One end of a gantry bridge floats on a granite guide, and this part joins bridge, air pads and motor there. Heights count from the guide's top, sideways positions outward from its middle. Four pads, 80 x 200 x 30 mm, stand at ±110 mm and ±165 mm along the guide; their M16 x 1.5 studs end 73 mm up and take 8 mm nuts. Their air tees, 10.5 mm thick, are centred 12 mm off the long sides that look away from the track, 15 mm up. A magnet track 130 mm wide runs along the middle, under a coil 125 x 375 mm that ends 60 mm up and has twelve M6 threads. The bridge's joint sits 80 mm up, centred 50 mm inboard, with four M10 screws on a 224 mm square and two 6 mm dowels. Side plates hang 180 mm out, on the outer side and, at one end of the bridge, on the inner side too, each on four M10 screws at 150 mm pitch, 47 mm up. The coil is pulled down with 9.5 kN, the weight adds 5.6 kN. 24 a year.

Everything meets between guide and bridge, so I mill one block of 6061, 360 x 560 x 70 mm, that flies 10 mm above the stone.

A channel 136 mm wide runs through its underside for track and coil. It leaves a 20 mm web, to which the coil is screwed from above. The block stands on the pads' studs, 220 mm apart across the channel. Taken as a simple beam of that span, 375 mm wide and 20 mm thick throughout, it sags by about 0.12 mm under 9.5 kN; the motor's gap is 0.9 mm, so about 0.8 mm remain. Pockets 25 mm deep take the pads, and shallower ways beside them their air fittings and hose.

The studs end 73 mm up, too low for a nut on the 80 mm top. So the outer side is stepped down by 18 mm, and two 40 mm recesses do the same inboard. All four nuts then seat 62 mm up, and 27 mm of thread remain below them. The bridge's joint keeps the full-height face. The block is anodised black.

CAD program (CadQuery, mm):

```python
"""Saddle. Its outer side looks toward +x; z = 0 is its underside, 10 above the guide's top."""

import cadquery as cq

PITCH = {3: 0.5, 4: 0.7, 5: 0.8, 6: 1, 8: 1.25, 10: 1.5, 12: 1.75, 16: 2}
CLEAR = {3: 3.4, 4: 4.5, 5: 5.5, 6: 6.6, 8: 9, 10: 11, 12: 13.5, 16: 17.5}  # ISO 273, medium
COUNTERBORE = {3: 6.5, 4: 8, 5: 10, 6: 11, 8: 15, 10: 18, 12: 20, 16: 26}  # DIN 974
TAP_DEPTH = {3: 8, 4: 10, 5: 13, 6: 15, 8: 20, 10: 25, 12: 28, 16: 36}
DOWEL_D = 6
DOWEL_DEEP = 11


def grid(du, dv, nu=2, nv=2, u=0, v=0):
    return [(u + (i - (nu - 1) / 2) * du, v + (j - (nv - 1) / 2) * dv) for i in range(nu) for j in range(nv)]


def shifted(spots, du=0, dv=0):
    return [(u + du, v + dv) for u, v in spots]


def crosswise(spots):
    return [(v, u) for u, v in spots]


WEDGE_H = 50
SILL_H = 150
SILL_TOP = WEDGE_H + SILL_H
PEDESTAL_H = 185
PEDESTAL_PLATE_T = 20
ISOLATOR_H = 165
ISOLATOR_Z = SILL_TOP + PEDESTAL_H + PEDESTAL_PLATE_T
SLAB_T = 280
SLAB_Z = ISOLATOR_Z + ISOLATOR_H
SLAB_TOP = SLAB_Z + SLAB_T
BEAM_X = 1350
BEAM_H = 420
GUIDE_H = 115
GUIDE_Z = SLAB_TOP + BEAM_H
GUIDE_TOP = GUIDE_Z + GUIDE_H
Y_MOTOR_TRACK_W, Y_MOTOR_STACK = 130, 60
Y_MOTOR_BOLTS = grid(290, 36, 2, 3) + grid(350, 36, 2, 3)  # its screws stand clear of the bridge
BIG_PAD_L, BIG_PAD_W, BIG_PAD_T, BIG_PAD_STUD = 200, 80, 30, 16  # porous air bearings on ball studs
PAD_ROOM = 5
TEE_OUT = 12
SADDLE_W, SADDLE_L, SADDLE_H, SADDLE_UP, SADDLE_STEP, SADDLE_STEP_X = 360, 560, 70, 10, 18, 85
SADDLE_Z = GUIDE_TOP + SADDLE_UP
SADDLE_PADS = grid(220, 330)
SADDLE_NUT_ROOM, SADDLE_HOSE_WAY = 40, 20
SADDLE_HOSE_X = SADDLE_PADS[-1][0] + BIG_PAD_W / 2 + TEE_OUT
CHEEK_Z = GUIDE_Z - 5
CHEEK_BOLTS = grid(150, 0, 4, 1, v=167)
FLEXURE_X = 1300
FLEXURE_W = 260
FLEXURE_RIM = 36
FLEXURE_BOLTS = grid(FLEXURE_W - FLEXURE_RIM, FLEXURE_W - FLEXURE_RIM)
FLEXURE_DOWELS = grid(0, FLEXURE_W - FLEXURE_RIM, 1, 2)


def sunk(body, face, spots, diameter, depth):
    """Flat-bottomed holes."""
    return body.cut(face.pushPoints(spots).circle(diameter / 2).extrude(-depth, combine=False))


def screw_holes(body, face, spots, d, through, sink=0):
    body = sunk(body, face, spots, CLEAR[d], through)
    if sink:
        body = sunk(body, face, spots, COUNTERBORE[d], sink)
    return body


def dowel_holes(body, face, spots):
    return sunk(body, face, spots, DOWEL_D, DOWEL_DEEP)


def tapped_holes(body, face, spots, d, depth=None):
    """Blind threads, drilled three pitches deeper."""
    depth = depth or TAP_DEPTH[d]
    body = sunk(body, face, spots, d, depth)
    return sunk(body, face, spots, d - PITCH[d], depth + 3 * PITCH[d])


def flush(d):
    """The depth of a counterbore that hides a cap screw's head."""
    return d + 1


low = SADDLE_H - SADDLE_STEP
top = cq.Workplane("XY", origin=(0, 0, SADDLE_H))
step = cq.Workplane("XY", origin=(0, 0, low))
outer = cq.Workplane("YZ", origin=(SADDLE_W / 2, 0, 0))
inner = cq.Workplane("ZY", origin=(-SADDLE_W / 2, 0, 0))

saddle = (
    cq.Workplane("XY")
    .box(SADDLE_W, SADDLE_L, SADDLE_H, centered=(True, True, False))
    .edges("|Z")
    .fillet(6)
)
saddle = saddle.cut(
    cq.Workplane("XY", origin=(SADDLE_STEP_X, 0, low))
    .box(SADDLE_W, SADDLE_L, SADDLE_STEP, centered=(False, True, False))
)
saddle = sunk(saddle, top, [spot for spot in SADDLE_PADS if spot[0] < 0], SADDLE_NUT_ROOM, SADDLE_STEP)

# room for the pads
room = (
    cq.Workplane("XY")
    .box(
        2 * SADDLE_PADS[-1][0] + BIG_PAD_W + 2 * PAD_ROOM,
        BIG_PAD_L + 2 * PAD_ROOM,
        BIG_PAD_T + PAD_ROOM - SADDLE_UP,
        centered=(True, True, False),
    )
    .edges("|Z")
    .fillet(11)
)
for y in [y for x, y in SADDLE_PADS if x > 0]:
    saddle = saddle.cut(room.translate((0, y, 0)))

# ways for the pads' tees and hose
saddle = saddle.cut(
    cq.Workplane("XY")
    .pushPoints([(-SADDLE_HOSE_X, 0), (SADDLE_HOSE_X, 0)])
    .rect(SADDLE_HOSE_WAY, SADDLE_L)
    .extrude((BIG_PAD_T + SADDLE_HOSE_WAY) / 2 - SADDLE_UP)
)

# channel for coil and track
saddle = saddle.cut(
    cq.Workplane("XY").rect(Y_MOTOR_TRACK_W + 6, SADDLE_L).extrude(Y_MOTOR_STACK - SADDLE_UP)
)

saddle = sunk(saddle, step, SADDLE_PADS, BIG_PAD_STUD, low)
saddle = screw_holes(saddle, top, crosswise(Y_MOTOR_BOLTS), 6, SADDLE_H, flush(6))
flexure_bolts = shifted(FLEXURE_BOLTS, FLEXURE_X - BEAM_X)
saddle = sunk(saddle, top, [spot for spot in flexure_bolts if spot[0] > 0], 10, SADDLE_H)
saddle = tapped_holes(saddle, top, [spot for spot in flexure_bolts if spot[0] < 0], 10)
saddle = dowel_holes(saddle, top, shifted(FLEXURE_DOWELS, FLEXURE_X - BEAM_X))
edge = shifted(CHEEK_BOLTS, dv=CHEEK_Z - SADDLE_Z)
saddle = tapped_holes(saddle, outer, edge, 10)
saddle = tapped_holes(saddle, inner, crosswise(edge), 10)

result = saddle
```
